Three places in a robot's wrist need a gear shaft carried in a 12 mm wall, and one piece should serve all three, 4,500 a year. Along the shaft, from the wrist's middle plane, the wall has a Ø90 bore from 78 to 90 mm and four M6 threads on Ø106 in its outer face; the Ø20 shaft runs at up to 3,400 rpm in two 20x42x12 ball bearings, sealed on both sides, at 59 to 71 and 102 to 114 mm, with a bevel gear's Ø42 hub reaching out to 54 mm and spur gears turning from 119 mm on. At one of the places the robot's hand also swings on the outside of the piece, on a 65x90x13 bearing at 52 to 65 mm that takes some 7 kN while the load is held still, behind a 75x95x10 lip seal at 66 to 76 mm, and grease must not pass the wall.

One piece for three places has to carry the hand's seats everywhere, even where they stay empty. That costs a little turning, and saves a second part.

It is turned from C45. Outside, the steps follow the neighbours: Ø65 for the hand's bearing, Ø75 for its seal with a cone that leads the lip on, Ø90 in the wall, then a Ø122 flange 8 mm thick for the four M6 screws. A groove in the Ø90 register holds an O-ring against the grease.

Inside, a Ø36 shoulder from 71 to 102 mm stands between the two Ø42 seats, so the bearings' centres are 43 mm apart. The mouth is Ø46, which clears the gear's hub by 2 mm all round. A Ø56 neck carries the outer bearing and ends at 114 mm, 5 mm short of the turning teeth.

Bearing seats and seal land are ground in one holding, so that shaft and hand share one axis.

CAD program (CadQuery, mm):

```python
"""Bearing cartridge."""

import math
import cadquery as cq

LEAD_IN = 0.5
SEAL_CONE = 1.5
TURNED_CONE_ANGLE = 20
SLIP = 0.06
BEARING_FIT = 0.014
SEAT_PLAY = 0.012  # g6 on a shaft, H7 in a housing: for a ring that stands still against it
CLEAR = {3: 3.4, 4: 4.5, 5: 5.5, 6: 6.6, 8: 9, 10: 11, 12: 13.5, 16: 17.5, 20: 22, 24: 26}
HAND_SEAL = (75, 95, 10)
GEAR_HUB = 114
FORK_GAP = 78
GEAR_FLOOR = 90
HAND_BEARING, CROSS_BEARING = (52, 65), 59

bearing_r = (65 + BEARING_FIT) / 2
seal_r = HAND_SEAL[0] / 2
gear_r = (90 - SLIP) / 2
flange_r = 122 / 2
hub_r = 56 / 2
seat_r = (42 + SEAT_PLAY) / 2
flange_top = GEAR_FLOOR + 8
cone_height = SEAL_CONE / math.tan(math.radians(TURNED_CONE_ANGLE))

# (r, z) corners, with a lead-in on every edge that stands out
outside = [
    (bearing_r - LEAD_IN, HAND_BEARING[0]),
    (bearing_r, HAND_BEARING[0] + LEAD_IN),
    (bearing_r, HAND_BEARING[1]),
    (seal_r - SEAL_CONE, HAND_BEARING[1]),
    (seal_r, HAND_BEARING[1] + cone_height),
    (seal_r, FORK_GAP),
    (gear_r - LEAD_IN, FORK_GAP),
    (gear_r, FORK_GAP + LEAD_IN),
    # groove
    (gear_r, 82),
    (85 / 2, 82),
    (85 / 2, 86),
    (gear_r, 86),
    (gear_r, GEAR_FLOOR),
    # flange
    (flange_r - LEAD_IN, GEAR_FLOOR),
    (flange_r, GEAR_FLOOR + LEAD_IN),
    (flange_r, flange_top - LEAD_IN),
    (flange_r - LEAD_IN, flange_top),
    (hub_r, flange_top),
    (hub_r, GEAR_HUB - LEAD_IN),
    (hub_r - LEAD_IN, GEAR_HUB),
]
inside = [
    (46 / 2 + LEAD_IN, HAND_BEARING[0]),
    (46 / 2, HAND_BEARING[0] + LEAD_IN),
    (46 / 2, CROSS_BEARING - 1),
    (seat_r + LEAD_IN, CROSS_BEARING - 1),
    (seat_r, CROSS_BEARING - 1 + LEAD_IN),
    (seat_r, 71),
    (36 / 2 + LEAD_IN, 71),
    (36 / 2, 71 + LEAD_IN),
    (36 / 2, GEAR_HUB - 12 - LEAD_IN),
    (36 / 2 + LEAD_IN, GEAR_HUB - 12),
    (seat_r, GEAR_HUB - 12),
    (seat_r, GEAR_HUB - LEAD_IN),
    (seat_r + LEAD_IN, GEAR_HUB),
]

cartridge = (
    cq.Workplane("XZ")
    .polyline(outside + inside[::-1])
    .close()
    .revolve(360, (0, 0), (0, 1))
    .copyWorkplane(cq.Workplane("XY", origin=(0, 0, flange_top)))
    .polarArray(53, 45, 360, 4)
    .hole(CLEAR[6], 8)
)

result = cartridge
```
